- The tilting middle of a robot wrist: it swings about y and carries the tool shaft along x.
- Datum: where the axes cross; mm.
- Two lip seals for a 120 mm drum run on it, at y ±27 to ±34.5.
- Drive ring seat at y −61: 68 mm spigot, 90 mm land, M5 on an 80 mm circle; 330 Nm peak.
- Cross shaft: two taper roller bearings, 47 mm outside, at y 45–60 and 65–80.
- Tool shaft bearings: 47 mm at x 34–46, with a 47 mm seal to x 54; 42 mm at x −47 to −35, with a 42 mm sealing cap out to x −55.5.
- A bevel wheel, 84 mm across, turns at x −15 to −30; its 38 mm hub reaches to x −6. It must go in whole from the −y end.
- The fork's cheeks, which hold the seals, stand 54 mm apart.
- Oil inside, water outside; 1,000 yearly.

Four bearing seats on two crossing axes must stay true to each other, and steel bearings must keep their preload when warm. Ductile iron expands much like bearing steel and casts well round one core. The casting is turned and cross-bored, and each pair of seats is ground in line.

The seals run on the housing itself, so its drum is ground and hard-chromed to 119.95 mm against wear and rust. The drum reaches to y ±37, past both seals.

The bevel wheel sets the inside: a room of 44.5 mm radius, and a slot 20 mm wide from the −y end to let it in. The slot cuts through the 90 mm neck but stays inside the drum, so the seal lands are whole. It also costs four of twelve screw places. Eight M5 at 10 kN still hold 8 × 10 × 0.12 × 40 = 384 Nm by friction.

CAD program (build123d, mm):

```python
"""Tilt housing, standing on its drive ring seat: z = 0 here is y = -61 in the brief.

z runs along the brief's y, x is the brief's x, and y is the brief's -z.
"""

import math
from typing import NamedTuple
from build123d import *

CUT = Mode.SUBTRACT
PITCH = {3: 0.5, 4: 0.7, 5: 0.8, 6: 1, 8: 1.25, 10: 1.5, 12: 1.75, 16: 2}
CLEARANCE = {3: 3.4, 4: 4.5, 5: 5.5, 6: 6.6, 8: 9, 10: 11, 12: 13.5, 16: 18.5}
HEAD = {3: 5.5, 4: 7, 5: 8.5, 6: 10, 8: 13, 10: 16, 12: 18, 16: 24}  # ISO 4762
CUPPED = -0.03
LEAD = 0.5  # lead-in chamfer


class Wrap(list):
    """An outline drawn tight round circles (u, v, radius), anticlockwise."""


def box(u0, u1, v0, v1, r=0):
    return [(u0, v0, r), (u1, v0, r), (u1, v1, r), (u0, v1, r)]


def oblong(w, h, r=0, at=(0, 0)):
    return box(at[0] - w / 2, at[0] + w / 2, at[1] - h / 2, at[1] + h / 2, r)


def polar(r, angle, at=(0, 0)):
    return at[0] + r * math.cos(math.radians(angle)), at[1] + r * math.sin(math.radians(angle))


def circle_of(d, count, start=0, at=(0, 0), without=()):
    return [polar(d / 2, start + 360 * k / count, at) for k in range(count) if k not in without]


def sign(way):
    return -1 if way[0] == "-" else 1


def point(axis, h, u=0, v=0):
    return Vector({"X": (h, u, v), "Y": (u, h, v), "Z": (u, v, h)}[axis[-1]])


def toward(way):
    return point(way, sign(way))


def lie(way, h, at=(0, 0), spin=0):
    """The place of a piece whose own z points that way."""
    return Location(Plane(point(way, h, *at), point(way, 0, 1, 0), toward(way))) * Rot(0, 0, spin)


class Facing(NamedTuple):
    """An open face. In this and the next three, the tool comes from way and cuts from top down to floor."""
    way: str
    outline: list
    top: float
    floor: float


class Pocket(NamedTuple):
    way: str
    outline: list
    top: float
    floor: float
    cutter: float = 20


class Bore(NamedTuple):
    way: str
    at: tuple
    d: float
    top: float
    floor: float
    cored: float = 0  # the diameter that is open before
    lead: float = 0


class Holes(NamedTuple):
    way: str
    points: list
    d: float
    top: float
    floor: float
    kind: str = "drill"  # or flat, ream, tap
    fine: float = 0

    @property
    def pitch(self):
        return self.fine or PITCH[self.d]

    @property
    def drill(self):
        """The drill's diameter, and the depth to which it cuts full size."""
        depth = abs(self.top - self.floor)
        if self.kind == "tap":
            return self.d - self.pitch, depth + 2 * self.pitch
        return (self.d - 0.2, depth + 0.5) if self.kind == "ream" else (self.d, depth)


class Groove(NamedTuple):
    """For an O-ring of 2.4 mm cord, along the outline: squeezed by 23%, it fills 81%."""
    way: str
    outline: list
    top: float
    cutter: float = 3

    @property
    def floor(self):
        return self.top - sign(self.way) * 1.85


class Screws(NamedTuple):
    """Socket screws whose heads point that way and bear at seat; they clamp grip."""
    d: int
    length: int
    way: str
    seat: float
    grip: float
    points: list

    def under(self, depth):
        return self.seat - sign(self.way) * depth

    def clear(self):
        return Holes(self.way, self.points, CLEARANCE[self.d], self.seat, self.under(self.grip + 1))

    def tapped(self, pitches=2):
        return Holes(self.way, self.points, self.d, self.under(self.grip), self.under(self.length + pitches * PITCH[self.d]), "tap")

    def sunk(self, depth, d=0):
        return Holes(self.way, self.points, d or HEAD[self.d] + 2, self.under(-depth), self.seat, "flat")

    def own(self, way, seat, points=None):
        """The same screws, in the frame of a round piece that they hold."""
        return self._replace(way=way, seat=seat, points=points or self.points)

    def places(self, sink=0):
        return [lie(self.way, self.under(sink), p) for p in self.points]


class Teeth(NamedTuple):
    module: float
    count: int
    start: float
    end: float
    shift: float = 0
    backlash: float = 0.02  # off each ground tooth

    @property
    def tip(self):
        return self.module * (self.count + 2 + 2 * self.shift)


class Key(NamedTuple):
    """A DIN 6885 key in a shaft of that diameter."""
    shaft: float
    width: float
    height: float
    length: float
    sunk: float

    @property
    def floor(self):
        return self.shaft / 2 - self.sunk

    @property
    def roof(self):
        return self.floor + self.height + 0.3

    def slot(self, z):
        return Pocket("+X", oblong(self.width, self.length, self.width / 2, (0, z)), self.shaft / 2 + 0.5, self.floor, {5: 4, 6: 5, 8: 6, 12: 10}[self.width])


class Round(NamedTuple):
    """A turned piece along z from 0: steps (diameter, up to z) or cones (diameter, diameter, up to z)."""
    outside: list
    inside: list = ()
    teeth: Teeth = None
    keyway: Key = None
    cuts: list = ()


WRIST_BEARING = (25, 47, 15)
FRONT_BEARING = (30, 47, 12)
REAR_BEARING = (25, 42, 12)
RING_SEAT = 62
RING_SHIM = (68.4, 89, 1)
RING_BORE, RING_LAND, RING_CIRCLE = 68, 90, 80
TILT_END = RING_SEAT - RING_SHIM[2]
BEND_RING_SCREWS = Screws(5, 25, "-Y", -77, 16, circle_of(RING_CIRCLE, 12, 15, without=(3, 4, 7, 8)))
SHANK_BEARINGS_AT = (45, 65)
REAR_BEARING_AT = -47
FRONT_BEARING_AT = 34
SHANK_SEAT = WRIST_BEARING[1] + CUPPED
TILT_DRUM = Round([(d, TILT_END + y) for d, y in ((RING_LAND, -37), (119.95, 37), (88, 50), (60, 80))],
                  [(d, TILT_END + y) for d, y in ((RING_BORE, -31), (58, SHANK_BEARINGS_AT[0]), (SHANK_SEAT, 60), (41, SHANK_BEARINGS_AT[1]), (SHANK_SEAT, 80))])
TILT_CHAMBER, WHEEL_ROOM = oblong(60, 70, 10), (-32, -12, 44.5)  # from, to, radius
FLANGE_SEATS = [Bore("+X", (0, TILT_END), FRONT_BEARING[1] + CUPPED, 60, FRONT_BEARING_AT, 42), Bore("-X", (0, TILT_END), REAR_BEARING[1] + CUPPED, -60, REAR_BEARING_AT + REAR_BEARING[2], 36)]
TILT_CUTS = [Pocket("-Z", box(*WHEEL_ROOM[:2], -WHEEL_ROOM[2], WHEEL_ROOM[2], 9), 0, TILT_END, 16),  # the bevel wheel's way in
             BEND_RING_SCREWS.own("-Z", -BEND_RING_SCREWS.grip).tapped(),
             *[Holes(seat.way, [seat.at], seat.cored, seat.top, sign(seat.way) * 28, "flat") for seat in FLANGE_SEATS], *FLANGE_SEATS]


def corner_circles(outline, inset):
    """The circle in each corner of an outline that is set in by inset; hollow corners have a negative radius."""
    if isinstance(outline, Wrap):
        return [(Vector(u, v), max(r - inset, 0.5)) for u, v, r in outline]
    if sum(a[0] * b[1] - a[1] * b[0] for a, b in zip(outline, outline[1:] + outline[:1])) < 0:
        outline = outline[::-1]
    circles = []
    for before, here, after in zip(outline[-1:] + outline[:-1], outline, outline[1:] + outline[:1]):
        at = Vector(*here[:2])
        a, b = (at - Vector(*before[:2])).normalized(), (Vector(*after[:2]) - at).normalized()
        side = math.copysign(1, a.cross(b).Z)
        r = side * max(here[2] - side * inset, min(here[2], 2)) if here[2:] and here[2] else 0
        circles.append((at + Vector(-a.Y - b.Y, a.X + b.X) * ((inset + r) / (1 + a.dot(b))), r))
    return circles


def drawn(outline, place, inset=0):
    """A face of lines and tangent arcs; place(u, v) lays it in space."""
    circles, edges = corner_circles(outline, inset), []
    pairs = list(zip(circles, circles[1:] + circles[:1]))
    normals = [math.atan2((d - c).Y, (d - c).X) - math.acos(max(-1, min(1, (r - s) / (d - c).length))) if (d - c).length > 1e-6 else None for (c, r), (d, s) in pairs]
    runs = [(pair, n) for pair, n in zip(pairs, normals) if n is not None]

    def rim(centre, r, angle):
        return place(centre.X + r * math.cos(angle), centre.Y + r * math.sin(angle))

    for (_, before), ((here, there), after) in zip(runs[-1:] + runs[:-1], runs):
        if here[1]:
            sweep = (after - before) % math.copysign(math.tau, here[1])
            edges.append(Edge.make_three_point_arc(*(rim(*here, before + sweep * k / 2) for k in range(3))))
        if (rim(*here, after) - rim(*there, after)).length > 1e-5:
            edges.append(Edge.make_line(rim(*here, after), rim(*there, after)))
    return Face(Wire(edges))


def sketch(axis, h, outline, inset=0):
    if len(outline) == 1:
        u, v, r = outline[0]
        return Face(Wire.make_circle(r - inset, Plane(point(axis, h, u, v), point(axis, 0, 1, 0), point(axis, 1))))
    return drawn(outline, lambda u, v: point(axis, h, u, v), inset)


def pad(axis, outline, start, end, mode=Mode.ADD):
    extrude(sketch(axis, start, outline), abs(end - start), point(axis, math.copysign(1, end - start)), mode=mode)


def turn(profile, axis="Z", at=(0, 0), mode=Mode.ADD):
    """Revolves a profile of (radius, height)."""
    revolve(drawn(profile, lambda r, h: point(axis, h, at[0] + r, at[1])), Axis(point(axis, 0, *at), point(axis, 1)), mode=mode)


def contour(steps, outward=1, sharp=None):
    """(radius, z) along turned steps, with a lead-in on each edge that stands out."""
    line, start = [], 0
    for k, (*ds, end) in enumerate(steps):
        lead = 0 if len(ds) > 1 or ds[0] == sharp else LEAD
        first = lead if k == 0 or outward * (ds[0] - steps[k - 1][-2]) >= 2 * LEAD else 0
        last = lead if k == len(steps) - 1 or outward * (ds[0] - steps[k + 1][0]) >= 2 * LEAD else 0
        line += [(ds[0] / 2 - outward * first, start), (ds[0] / 2, start + first), (ds[-1] / 2, end - last), (ds[-1] / 2 - outward * last, end)]
        start = end
    return list(dict.fromkeys(line))


def section_of(size):
    inside = contour(size.inside, -1) if size.inside else [(0, 0), (0, size.outside[-1][-1])]
    return contour(size.outside, sharp=size.teeth and size.teeth.tip) + inside[::-1]


def removed(cut):
    """The solids that one machining feature takes away."""
    depth = abs(cut.top - cut.floor)
    if isinstance(cut, (Facing, Pocket)):
        return [Solid.extrude(sketch(cut.way, cut.floor, cut.outline), toward(cut.way) * (depth + 0.5))]
    if isinstance(cut, Groove):
        outer, inner = (sketch(cut.way, cut.floor, cut.outline, s * cut.cutter / 2).outer_wire() for s in (-1, 1))
        return [Solid.extrude(Face(outer, [inner]), toward(cut.way) * (depth + 0.5))]
    r = cut.d / 2
    if isinstance(cut, Bore):
        wall = [(r + cut.lead + 0.2, 0.2), (r, -cut.lead), (r, -depth), (0, -depth)] if cut.lead else [(r, 0.5), (r, -depth), (0, -depth)]
    else:
        core, deep = cut.drill[0] / 2, cut.drill[1]
        tip = 0 if cut.kind == "flat" else core * math.tan(math.radians(20))
        wall = list(dict.fromkeys([(r, 1), (r, -depth), (core, -depth), (core, -deep), (0, -deep - tip)]))
    tool = Solid.revolve(drawn([(0, wall[0][1]), *wall], lambda u, v: Vector(u, 0, v)), 360, Axis.Z)
    return [tool.moved(lie(cut.way, cut.top, p)) for p in ([cut.at] if isinstance(cut, Bore) else cut.points)]


def machine(*cuts):
    add([solid for cut in cuts for solid in removed(cut)], mode=CUT)


def tilt_core():
    back, front, r = WHEEL_ROOM
    with BuildPart() as core:
        pad("Z", TILT_CHAMBER, TILT_END - 32, TILT_END + 32)
        turn([(0, back), (r, back, 9), (r, front, 9), (0, front)], "X", (0, TILT_END))
    return core.part


with BuildPart() as housing:
    turn(section_of(TILT_DRUM))
    add(tilt_core(), mode=CUT)
    machine(*TILT_CUTS)

result = housing.part
```
